A drone carries its battery on top of this part and a washing kit below it. Positions are from its centre: x across, y forward.

- Rails: two 12 mm tubes at x ±98 mm, with M3 holes at y 0 and ±125 mm. Their 8 mm thick hangers, at y ±99 mm, reach in to x ±88 mm.
- Battery: 98 × 226 mm, 5.7 kg, on strips at x ±42.5 mm. Two 20 mm straps go round it at y ±90 mm.
- Three guide bars, each on two M3 studs: (±54.5, ±48) and (±48, 118.5).
- Latch: an 8.3 mm body at y -116.7 mm.
- Kit: 10 kg on four M4 screws at (±65, ±50), tightened from below.
- Pull-ups at 2.4 g; rain and spray.
- 500 a year, as light as is sensible.

Everything here attaches to one flat plane, so a single laser-cut sheet does the job. It is 5052-H32 aluminium, 2 mm thick and 208 × 280 mm: it resists wet, and it is soft enough for clinched nuts and studs. These leave nothing loose beside the battery.

At 2.4 g the kit pulls with 235 N and the battery with 134 N. Half of each acts on either side, 33 and 55.5 mm in from the rail, which makes about 7.6 N m across the middle. The weakest line there has 152 mm of metal left between the openings: 75 MPa. Sag under load should be measured.

The openings save weight and stay clear of the fixing holes. Notches 11 mm wide let the hangers past. Strap slots, 4 × 23 mm, lie right at the battery's sides, so the straps pull straight down.

The part in FreeCAD (millimetres):

```python
"""Battery tray."""

import math
import FreeCAD as App
import Part
from FreeCAD import Vector

CLEAR = {3: 3.4, 4: 4.5, 6: 6.4}  # clearance holes
RAIL_X = 98
RAIL_HOLES = (-125, 0, 125)
HANGER_Y = 99
HANGER_T = 8
TRAY_W = 208
TRAY_L = 280
SHEET_T = 2
PAYLOAD_HOLES, CLINCH_D = (130, 100), 5.4  # four M4 nuts
PACK_W = 98
PACK_L = 226
GUIDE_W = 10
GUIDE_PITCH = 96
GUIDE_PLAY = 0.5
LATCH_HOLE = 8.3
LATCH_PIN = 6.3
STRAP_Y = 90
STRAP_W = 20


def polar(r, degrees):
    return r * math.cos(math.radians(degrees)), r * math.sin(math.radians(degrees))


def turned(point, degrees):
    return polar(math.hypot(*point), math.degrees(math.atan2(point[1], point[0])) + degrees)


def corners(w, l, x=0, y=0):
    return [(x + i * w / 2, y + j * l / 2) for i in (1, -1) for j in (1, -1)]


def rounded_plate(w, l, r, x=0, y=0):
    box = Part.makeBox(w, l, SHEET_T, Vector(x - w / 2, y - l / 2, 0))
    return box.makeFillet(r, [e for e in box.Edges if e.BoundBox.ZLength > SHEET_T / 2])


def slot(length, width, x, y):
    r = width / 2
    c = length / 2 - r
    a, b = Vector(x - c, y - r, 0), Vector(x + c, y - r, 0)
    d, e = Vector(x + c, y + r, 0), Vector(x - c, y + r, 0)
    wire = Part.Wire([
        Part.LineSegment(a, b).toShape(),
        Part.Arc(b, Vector(x + length / 2, y, 0), d).toShape(),
        Part.LineSegment(d, e).toShape(),
        Part.Arc(e, Vector(x - length / 2, y, 0), a).toShape(),
    ])
    return Part.Face(wire).extrude(Vector(0, 0, SHEET_T))


def hole(r, x, y):
    return Part.makeCylinder(r, SHEET_T, Vector(x, y, 0))


TRAY_HOLES = [(s * RAIL_X, y) for s in (1, -1) for y in RAIL_HOLES]
GUIDES = [(reach / 2 + GUIDE_PLAY + GUIDE_W / 2, angle) for reach, angle in ((PACK_W, 0), (PACK_L, 90), (PACK_W, 180))]
GUIDE_HOLES = [turned((r, s * GUIDE_PITCH / 2), angle) for r, angle in GUIDES for s in (1, -1)]
LATCH_Y = -PACK_L / 2 - GUIDE_PLAY - LATCH_PIN / 2

tray = rounded_plate(TRAY_W, TRAY_L, 8)

cutouts = [rounded_plate(36, HANGER_T + 3, 2, x, y) for x, y in corners(TRAY_W, 2 * HANGER_Y)]
cutouts += [slot(36, 10, x, y) for x in (-72, -24, 24, 72) for y in (-(TRAY_L - 28) / 2, (TRAY_L - 28) / 2)]
cutouts += [rounded_plate(28, 70, 8, x, 0) for x in (-71, 71)]
cutouts += [rounded_plate(30, 54, 8, x, y) for x, y in corners(42, 136)]
cutouts += [rounded_plate(4, STRAP_W + 3, 1, x, y) for x, y in corners(PACK_W + 4, 2 * STRAP_Y)]
cutouts += [hole(CLEAR[3] / 2, x, y) for x, y in TRAY_HOLES]
cutouts += [hole(CLINCH_D / 2, x, y) for x, y in corners(*PAYLOAD_HOLES)]  # for self-clinching M4 nuts
cutouts += [hole(1.5, x, y) for x, y in GUIDE_HOLES]  # for self-clinching M3 studs
cutouts.append(hole(LATCH_HOLE / 2, 0, LATCH_Y))

result = tray.cut(cutouts)
Part.show(result)
```
